A water hose trails from a robot on a rigid arm that turns about an upright axis. This piece is the arm's beam, and the water flows through it.
- It starts 40 mm from the axis and must end beyond the robot's front edge, 870 mm away.
- Both ends take the same steel nipple: M25 × 1.5, threaded from 3 to 17 mm in behind an undercut at the collar, then a 22.3 mm nose reaching 40 mm in. A 19 × 2 O-ring sits on the nose, 34 mm from the end, and wants a 22.4 mm seat. The nipples' collars are 32 mm across.
- The hose pulls with 100 N in any direction, 1002 mm from the axis.
- Water at 6 bar, standing inside beside stainless steel.
- As the arm turns, a raised hood passes 36 mm below the beam's centre line, right out to its end.
- 100 a year.

A 920 mm tube brings the end to 960 mm, 90 past the robot's edge.

The threaded ends are the weak place. M25 in a 30 mm tube leaves 2.5 mm of wall, and the hose bends the root with 100 × 0.962 = 96 N·m. Over 1372 mm³ that is 70 MPa, against about 240 at yield for 6061-T6. Between the ends the wall is 4 mm. The beam's end dips about 15 mm under the full pull, which leaves some 6 of the 21 mm of clearance to a raised hood.

Each end is bored in steps. The thread's core is 23.5 mm, so the O-ring passes it without touching. A 15° cone then leads the ring into its 22.4 mm seat, which runs to 42 mm deep.

The tube is sawn, then faced, bored and tapped at each end. Anodising protects it where water stands against the steel.

The model, in CadQuery:

```python
"""Hose arm. z = 0 is its inner end, 40 mm from the upright axis, and z runs outward along the beam."""

from math import radians, tan
import cadquery as cq

PITCH = {25: 1.5}
TAP_DRILL = {25: 23.5}
ARM_D = 30
ARM_WALL = 4
ARM_L = 920
NIPPLE_SPIGOT = 40
ARM_THREAD = (25, 17)  # M25x1.5 at both ends: the hose's pull asks 70 MPa of the wall round it
ARM_SEAL_BORE = 22.4


def core_depth(d, depth):
    """A blind thread is drilled three pitches deeper than it is tapped."""
    return depth + 3 * PITCH[d]


ARM_SOCKET_L = NIPPLE_SPIGOT + 2


def arm_socket():
    """An end's threaded bore. The O-ring passes the thread's core, and a cone of 15 degrees leads it into its seat."""
    d, depth = ARM_THREAD[0], ARM_THREAD[1] + 3
    core, seat, deep = TAP_DRILL[d] / 2, ARM_SEAL_BORE / 2, core_depth(d, depth)
    cone = deep + (core - seat) / tan(radians(15))
    return (
        cq.Workplane("XZ")
        .polyline([
            (0, 0), (d / 2, 0), (d / 2, depth), (core, depth), (core, deep),
            (seat, cone), (seat, ARM_SOCKET_L), (0, ARM_SOCKET_L),
        ])
        .close()
        .revolve(360, (0, 0), (0, 1))
    )


socket = arm_socket()
arm = (
    cq.Workplane("XY")
    .circle(ARM_D / 2)
    .circle(ARM_D / 2 - ARM_WALL)
    .extrude(ARM_L)
    .cut(socket)
    .cut(socket.mirror("XY", (0, 0, ARM_L / 2)))
)

result = arm
```
